Design the short pipe that connects a vacuum chamber to its pumping line. Its upper end joins, permanently and helium-tight, a flat 6061 aluminium cover with a 24 mm hole. Its lower end takes a standard KF25 clamp and centring ring; the face of the next KF25 flange lies 82.4 mm below the cover, on the same axis, and the ring keeps the two faces 3.9 mm apart. Gauges, a valve and a throttle hang from this joint and pull down with up to 120 N, 104 mm to one side. Inside is hydrogen with some methane under vacuum, outside room air. We build 20 reactors a year with one such pipe each.

82.4 mm less the ring's 3.9 mm leaves a pipe 78.5 mm long. It is turned in one piece from 6061 bar: the same alloy as the cover, so the two can be TIG-welded, and no second weld is needed between tube and flange.

The lower end follows the KF25 standard: Ø40 flange, Ø26.2 recess 2.5 deep for the centring ring, a 3 mm rim and a 15° back face for the clamp. The bore is 24 mm throughout, like the hole in the cover.

The tube is Ø28, so its wall is 2 mm. The hanging load bends it with 120 × 104 = 12,500 N mm. With a section modulus of 992 mm³ that gives 12.6 MPa at the weld, which is low even for 6061 softened by welding.

CAD program (build123d, mm):

```python
"""Pump stub."""

import math
from build123d import *

KF25 = (40, 26.2, 28, 24)
KF_RIM, KF_RECESS, KF_WEB, KF_SLOPE, KF_ARM = 3, 2.5, 3.9, math.tan(math.radians(15)), 50
FRAME_Z = 100
FRAME_TOP = 1110
TUBE = 40
SILL_Z = FRAME_Z + TUBE
DECK_T = 5
DECK_Z = FRAME_TOP + DECK_T
FLOOR_T = 2
FLOOR_Z = SILL_Z + FLOOR_T
BASE_DROP = 35
PUMP = (520, 175, 280)
MOUNT_H = 20
PUMP_Z = FLOOR_Z + MOUNT_H
PUMP_TOP = PUMP_Z + PUMP[2]
BELLOWS_L = 250
THROTTLE_L = 90
THROTTLE_Z = PUMP_TOP + BELLOWS_L + 2 * KF_WEB + THROTTLE_L / 2
VALVE_Z = THROTTLE_Z + THROTTLE_L / 2 + KF_WEB + KF_ARM
CROSS_Z = VALVE_Z + 2 * KF_ARM + KF_WEB
STUB_FACE_Z = CROSS_Z + KF_ARM + KF_WEB
ADD = Mode.ADD


def lathe(profile, mode=ADD, place=Location()):
    """Revolves a profile of (r, z), or (r, z, corner radius), about the place's z."""
    with BuildSketch() as sketch:
        Polygon(*[p[:2] for p in profile], align=None)
        for p in profile:
            if len(p) > 2:
                fillet(sketch.vertices().sort_by_distance((p[0], p[1], 0))[0], p[2])
    revolve(place * (Plane.XZ * sketch.sketch), Axis(place), mode=mode)


def kf_end(size, long, place=Location(), inside=None):
    """An ISO-KF flange whose face is the place's z = 0, with its tube."""
    outside, recess, tube, clear = size
    clear = inside or clear
    lathe([(clear / 2, KF_RECESS), (recess / 2, KF_RECESS), (recess / 2, 0), (outside / 2, 0), (outside / 2, KF_RIM),
           (tube / 2, KF_RIM + KF_SLOPE * (outside - tube) / 2), (tube / 2, long), (clear / 2, long)], place=place)


with BuildPart() as stub:
    kf_end(KF25, DECK_Z - BASE_DROP - STUB_FACE_Z)

result = stub.part
```
